Design the signal pin of a fuse link. A spring throws it out to press a microswitch; until then a thin wire holds it back.

Zero is the outer face of the end cap, and the pin should wait flush with it. The cap is 0.5 thick with a 4.2 mm hole. Behind it is a guide bore of 5.5, closed by a floor at 22.0 with a 0.8 hole in it. The spring, 4.0 inside and 5.1 outside, fills the last 10 mm before the floor. It pushes 8.7 N at rest and 3.9 N after 7.5 mm.

The wire is 0.25 thick with a head 0.45 across and 0.25 long. It comes through the floor on the axis, and the pin must grip it for good.

The switch needs a pin 3.7 to 4.3 across, 7 to 10 mm of travel and 2.5 N, even at the rim. The pin mustn't leave the fuse. Yearly: 100,000.

The wire is gripped by crimping, so the pin needs a brass that can be squeezed without cracking: lead-free C260, turned from bar and drilled.

The nose is 4.0 across with a 0.2 edge radius. The collar starts at 8.0, so it meets the cap after 7.5 mm. At 5.4 across it can't pass the 4.2 hole, and it has 0.1 play in the bore. It is 4 long to limit friction: 2.5 N at the rim puts 1.25 N on each end of it, and at friction 0.45 the spring must then give 3.6 N. It has 3.9.

Behind the collar a 3.6 spigot, 7 long, keeps the spring central. The last 3 mm is a 1.6 tail that stands on the floor and sets the face flush.

The tail has a 0.6 pocket, 2.5 deep. With the wire's head at the bottom, the tail is crimped to 1.5 across and closes to 0.21 behind the head, which can't pull through.

CAD program (CadQuery, mm):

```python
"""Pin."""

from math import sqrt
import cadquery as cq

CAP_T = 0.5
PIN_D, PIN_R = 4, 0.2
STROKE = 7.5  # IEC 60269-2 striker: 7 to 10 out when fired
COLLAR_D = 5.4
COLLAR_L = 4
SPIGOT_D = 3.6
TAIL_D, TAIL_L = 1.6, 3  # before crimping
COLLAR_AT = CAP_T + STROKE
SPRING_AT = COLLAR_AT + COLLAR_L
SPRING_L = 10
PIN_L = SPRING_AT + SPRING_L  # tail and spring both stand on the guide's floor
SPIGOT_L = SPRING_L - TAIL_L
HEAD_L = 0.25
POCKET_D, CRIMP_L = 0.6, 2.5
CRIMPED_BORE = 0.21
CRIMPED_D = sqrt(TAIL_D**2 - POCKET_D**2 + CRIMPED_BORE**2)
HOLD_AT = PIN_L - CRIMP_L


def plug(diameter, length, radius):
    """A cylinder that stands on its rounded end."""
    return (
        cq.Workplane("XY")
        .circle(diameter / 2)
        .extrude(length)
        .faces("<Z")
        .edges()
        .fillet(radius)
    )


crimped = True

pin = plug(PIN_D, COLLAR_AT, PIN_R)
for diameter, length in (COLLAR_D, COLLAR_L), (SPIGOT_D, SPIGOT_L), (TAIL_D, TAIL_L):
    pin = pin.faces(">Z").workplane().circle(diameter / 2).extrude(length)
pin = pin.faces(">Z").workplane().hole(POCKET_D, CRIMP_L)

if crimped:  # the tail is closed behind the hold wire's head
    crimp = cq.Workplane("XY", origin=(0, 0, HOLD_AT + HEAD_L))
    open_end = crimp.circle(TAIL_D).extrude(CRIMP_L)
    closed_end = (
        crimp.circle(CRIMPED_D / 2)
        .circle(CRIMPED_BORE / 2)
        .extrude(CRIMP_L - HEAD_L)
    )
    pin = pin.cut(open_end).union(closed_end)

result = pin
```
